Covers the service opening in a leaning steel wall of a robot's pedestal, with a motor behind it. Measure from the middle of the wall's top edge, down the slope.

- Opening: 205 mm to either side, from 100 to 435 mm down.
- Threads in the wall: M5 at (±212, 48), M6 at (0, 462). The M6 one takes a hand-turned captive screw.
- The wall with its corner plates is about 450 mm wide at the top and 590 mm from 172 mm down. A step begins at 480 mm.
- Two lugs stand out at ±260 mm, between 228 and 313 mm down. Each ends in a pad 60 wide and 68 high, over which the cover must pass when drawn off level.
- At least 20 cm² of vents, with no hole over 6 mm.
- 60 a year; one person lifts it off.

The cover carries nothing but itself, so it is a flat 2 mm sheet of 5052 aluminium, light enough for one person. All its features are laser-cut in one go.

It follows the wall's outline, 590 mm wide at the bottom, and ends at 478 mm, just above the step. A notch on either side, from 205 to 318 mm down, starts 227 mm from the middle. The pad's inner edge lies at 230 mm, so the cover slides off past it with 3 mm to spare.

The vents are 205 holes of 4 mm in five rows, 26 cm² in all. They sit low in the opening, above its bottom edge.

At the top, two upright slots 30 mm long take the M5 screws. They leave the cover's height to the captive screw below, whose hole is 6.6 mm.

CAD program (FreeCAD, mm):

```python
"""Side cover."""

import FreeCAD as App
import Part
from FreeCAD import Vector

CLEARANCE = {5: 5.5, 6: 6.6}


def mirrored(half):
    """An outline from its right half."""
    return [*half, *((-x, y) for x, y in reversed(half) if x)]


WALL_T = 10
WALL_HALF = 285
NOTCH = WALL_HALF + WALL_T
COVER_T, COVER_TOP, COVER_KNEE = 2, 229, 172
SIDE_COVER_L = 478
UPPER_SCREWS = [(-212, -48), (212, -48)]
SLOT_L = 30
LATCH_THREAD = 0, -462
VENT_D, VENT_PITCH, VENT_COLUMNS, VENT_ROWS, VENT_Y = 4, 10, 41, 5, -405
LUG_NOTCH = 227, (-318, -205)


def cover_face(length):
    points = [Vector(x, y, 0) for x, y in mirrored([(NOTCH, -length), (NOTCH, -COVER_KNEE), (COVER_TOP, -2)])]
    return Part.Face(Part.makePolygon([*points, points[0]]))


def hole(x, y, d):
    return Part.makeCylinder(d / 2, COVER_T + 2, Vector(x, y, -1))


def slot(x, y, length, width):
    """A slot along y, centred on the point."""
    r = width / 2
    h = length / 2 - r
    z = -1
    wire = Part.Wire([
        Part.LineSegment(Vector(x + r, y - h, z), Vector(x + r, y + h, z)).toShape(),
        Part.Arc(Vector(x + r, y + h, z), Vector(x, y + h + r, z), Vector(x - r, y + h, z)).toShape(),
        Part.LineSegment(Vector(x - r, y + h, z), Vector(x - r, y - h, z)).toShape(),
        Part.Arc(Vector(x - r, y - h, z), Vector(x, y - h - r, z), Vector(x + r, y - h, z)).toShape(),
    ])
    return Part.Face(wire).extrude(Vector(0, 0, COVER_T + 2))


cover = cover_face(SIDE_COVER_L).extrude(Vector(0, 0, COVER_T))

cuts = [slot(x, y, SLOT_L, CLEARANCE[5]) for x, y in UPPER_SCREWS]

inner, ys = LUG_NOTCH
notch = Part.makeBox(inner, ys[1] - ys[0], COVER_T + 2, Vector(inner, ys[0], -1))
notch = notch.makeFillet(4, [e for e in notch.Edges if e.BoundBox.ZLength > 1])
cuts += [notch, notch.mirror(Vector(0, 0, 0), Vector(1, 0, 0))]

for i in range(VENT_COLUMNS):
    for j in range(VENT_ROWS):
        x = (i - (VENT_COLUMNS - 1) / 2) * VENT_PITCH
        y = VENT_Y + (j - (VENT_ROWS - 1) / 2) * VENT_PITCH
        cuts.append(hole(x, y, VENT_D))

cuts.append(hole(*LATCH_THREAD, CLEARANCE[6]))

result = cover.cut(cuts)
Part.show(result)
```
